- Closes the right flank of a robot's chest round the shoulder drive. 50 a year.
- Datum: the shoulder pitch axis, and the outer face of the frame plate, which is square to it.
- Drive: 84 mm across, standing 107 mm out of the plate.
- Fixing: M4 threads in the plate at 72 mm ahead, 63 below, and at 18 behind, 140 below.
- Front and back covers: they end at a seam 46 mm outside the plate. The trunk's surface bulges to 87 mm outside it.
- Their screws lie under the panel and must be reached with it in place: 94 ahead, 130 and 20 below; 47 behind, 150 below; 52 behind, 45 below.
- Arm cable: 6 mm, leaves through a grommet for a 16 mm hole in a 2.2 mm wall, 64 ahead and 30 below. It then hangs in a loose loop beside the trunk, and needs at least 20 mm of depth there.

The panel must complete the trunk's outline and yet leave a hollow for the cable loop. I make it a rim that follows the trunk's surface, with a dished floor 55 mm outside the plate. That is up to 32 mm deep, so the loop lies partly sunk when the arm swings.

The shape has undercuts and long posts. Printed in PA12 it needs no slides or tool, which suits 50 a year.

- Wall and floor: 2.2 mm, which the grommet grips.
- Drive hole: 86 mm, 1 mm clear all round, since the drive is screwed to the frame and not to the panel.
- Fixing: two 13 mm posts run from the floor to the plate. The screw heads lie deep in 8 mm wells on 3 mm of nylon, so ordinary short screws do.
- Access: four 8 mm holes let a key through to the screws of the front and back covers.
- A gap of 0.4 mm separates it from its neighbours.

The model, in CadQuery:

```python
"""Side panel right. Its origin is on the floor in the robot's middle plane, z up, ahead is -y; the shoulder pitch axis lies at y = 0, z = 1430, and the frame plate's outer face at x = -113."""

import math
import cadquery as cq

SHOULDER_Z = 1430
CLEAR, SINK = 4.5, 7.5  # M4 screws
DRIVE_D = 84  # the shoulder's rotary drive
WALL, SEAM = 2.2, 0.4
TORSO = [(1170, -156, 156, -130, 90, 4.5), (1200, -165, 165, -136, 95, 4.8), (1270, -184, 184, -145, 105, 5.4), (1340, -197, 197, -149, 112, 6), (1395, -200, 200, -149, 113, 6),
         (1436, -198, 198, -141, 107, 5.6), (1468, -192, 192, -114, 92, 5), (1492, -176, 176, -78, 64, 4), (1505, -140, 140, -52, 38, 3), (1510, -100, 100, -36, 20, 2.5)]
TORSO_SEAM_Y, TORSO_HEM_Z = -12, 1188
PANEL_X, PANEL_SEAM_X, PANEL_LOW_Z = 168, 159, 1234  # side panel: its floor and its seams
PANEL_SCOOP = [(PANEL_X, -92, 68, 1268, 1478, 4), (186, -112, 84, 1256, 1486, 4), (206, -134, 102, 1243, 1495, 4)]
UPRIGHT = cq.Plane((0, 0, 0), (0, 0, 1), (0, 1, 0))  # rows of z, x, y
CROSSWISE = cq.Plane.XY()  # rows of x, y, z


def oval(x, y0, y1, z0, z1, n):
    """A superellipse across X at x, as two splines."""
    y, z, edges = (y0 + y1) / 2, (z0 + z1) / 2, []
    for high in (z1 - z, z0 - z):
        turns = [k * math.pi / 400 for k in range(401)]
        fine = [cq.Vector(x, y + (y1 - y) * math.copysign(abs(math.cos(t)) ** (2 / n), math.cos(t)), z + high * (abs(math.sin(t)) ** (2 / n) if 0 < k < 400 else 0)) for k, t in enumerate(turns)]
        run = [0]
        for a, b in zip(fine, fine[1:]):
            run.append(run[-1] + (b - a).Length)
        points, i = [fine[0]], 0
        for k in range(1, 16):
            s = run[-1] * k / 16
            while run[i + 1] <= s:
                i += 1
            points.append(fine[i] + (fine[i + 1] - fine[i]) * ((s - run[i]) / (run[i + 1] - run[i])))
        points.append(fine[-1])
        ways = [cq.Vector(0, 0, way * high).normalized() * (run[-1] / 16) for way in (1, -1)]
        edges.append(cq.Edge.makeSpline(points, tangents=ways, parameters=list(range(17)), scale=False))
    return cq.Wire.assembleEdges(edges)


def even(rows, count=14):
    """Rows at even steps, on curves that pass through the given ones and never overshoot them."""
    steps = [math.hypot(b[0] - a[0], max(abs(v - u) for u, v in zip(a[1:5], b[1:5]))) for a, b in zip(rows, rows[1:])]
    rates = [[(v - u) / h for u, v in zip(a, b)] for a, b, h in zip(rows, rows[1:], steps)]
    slopes = [rates[0], *([2 * p * q / (p + q) if p * q > 0 else 0 for p, q in zip(a, b)] for a, b in zip(rates, rates[1:])), rates[-1]]
    out, count = [], min(count + 6, 2 * len(rows) + 1)
    for i in range(count):
        s, k = i * sum(steps) / (count - 1), 0
        while k < len(steps) - 1 and s > steps[k]:
            s, k = s - steps[k], k + 1
        t, h = s / steps[k], steps[k]
        out.append([(1 + 2 * t) * (1 - t) ** 2 * a + t * (1 - t) ** 2 * h * p + t * t * (3 - 2 * t) * b + t * t * (t - 1) * h * q for a, b, p, q in zip(rows[k], rows[k + 1], slopes[k], slopes[k + 1])])
    return out


def inset(rows, wall):
    """The rows of the face that lies one wall further in."""
    out = []
    for k, row in enumerate(rows):
        a, b = rows[max(k - 1, 0)], rows[min(k + 1, len(rows) - 1)]
        leans = [math.atan2((b[i] - a[i]) * (1 if i % 2 else -1), b[0] - a[0]) for i in range(1, 5)]
        lean = sum(leans) / 4
        sides = [row[i] + wall * (1 if i % 2 else -1) * max((1 - math.sin(lean) * math.sin(t)) / math.cos(t), 0.2) for i, t in enumerate(leans, 1)]
        out.append([row[0] - wall * math.sin(lean), *sides, row[5]])
    return out


def form(rows, at=UPRIGHT, wall=0):
    """A smooth solid through rows. With wall: the room inside it, which runs out of each end."""
    rows = even(rows)
    if wall:
        first, last = rows[0][0] - 1, rows[-1][0] + 1
        rows = inset(rows, wall)
        rows[0][0] = min(rows[0][0], first)
        rows[-1][0] = max(rows[-1][0], last)
    solid = cq.Solid.makeLoft([oval(*row).moved(cq.Location(at)) for row in rows])
    return cq.Workplane(obj=solid)


def slab(x, y, z):
    return cq.Workplane().box(x[1] - x[0], y[1] - y[0], z[1] - z[0], centered=False).translate((x[0], y[0], z[0]))


def holes(spots, d, a, b):
    """Round rods at spots in y and z, from a to b along x."""
    return cq.Workplane("YZ", origin=(a, 0, 0)).pushPoints(spots).circle(d / 2).extrude(b - a)


FRAME_X = 113  # outer face of the torso's side plates
CHEST_LUGS, BACK_LUGS, PANEL_LUGS = [(-94, 1300), (-94, 1410)], [(47, 1280), (52, 1385)], [(-72, 1367), (18, 1290)]
GROMMET, GROMMET_HOLE = (-64, 1400), 16  # the bus plug passes the hole


def panel_zone():
    """The part of the torso that a side panel takes."""
    zone = slab((PANEL_SEAM_X, PANEL_SEAM_X + 80), (-160, 118), (PANEL_LOW_Z, 1600))
    return zone.edges("|X").edges("<Z").fillet(84)


def make_side_panel_left():
    behind = [(x - WALL, y0 - WALL, y1 + WALL, z0 - WALL, z1 + WALL, n) for x, y0, y1, z0, z1, n in PANEL_SCOOP]
    room = form(TORSO, wall=WALL).cut(form(behind, CROSSWISE))
    part = (
        form(TORSO)
        .cut(room)
        .intersect(panel_zone())
        .cut(form(PANEL_SCOOP, CROSSWISE))
        .union(holes(PANEL_LUGS, 13, FRAME_X, PANEL_X - 1))
        .cut(holes(PANEL_LUGS, CLEAR, FRAME_X - 1, FRAME_X + 120))
        .cut(holes(PANEL_LUGS, SINK + 0.5, FRAME_X + 3, FRAME_X + 120))
        .cut(holes([(0, SHOULDER_Z)], DRIVE_D + 2, 150, 220))
        .cut(holes([GROMMET], GROMMET_HOLE, 150, PANEL_X + 1))
        .cut(holes(CHEST_LUGS + BACK_LUGS, 8, 150, 220))  # for the key to the screws of chest and back cover
    )
    rim = part.intersect(slab((150, 220), (TORSO_SEAM_Y - 2, TORSO_SEAM_Y + 2), (TORSO_HEM_Z, PANEL_SCOOP[0][3] + 2)))
    groove = slab((PANEL_SEAM_X, 220), (TORSO_SEAM_Y - SEAM, TORSO_SEAM_Y + SEAM), (TORSO_HEM_Z, PANEL_SCOOP[0][3]))
    return part.cut(groove.cut(rim.translate((-2 * SEAM, 0, 0))))  # the torso's seam runs on over the lower rim


result = make_side_panel_left().mirror("YZ")
```
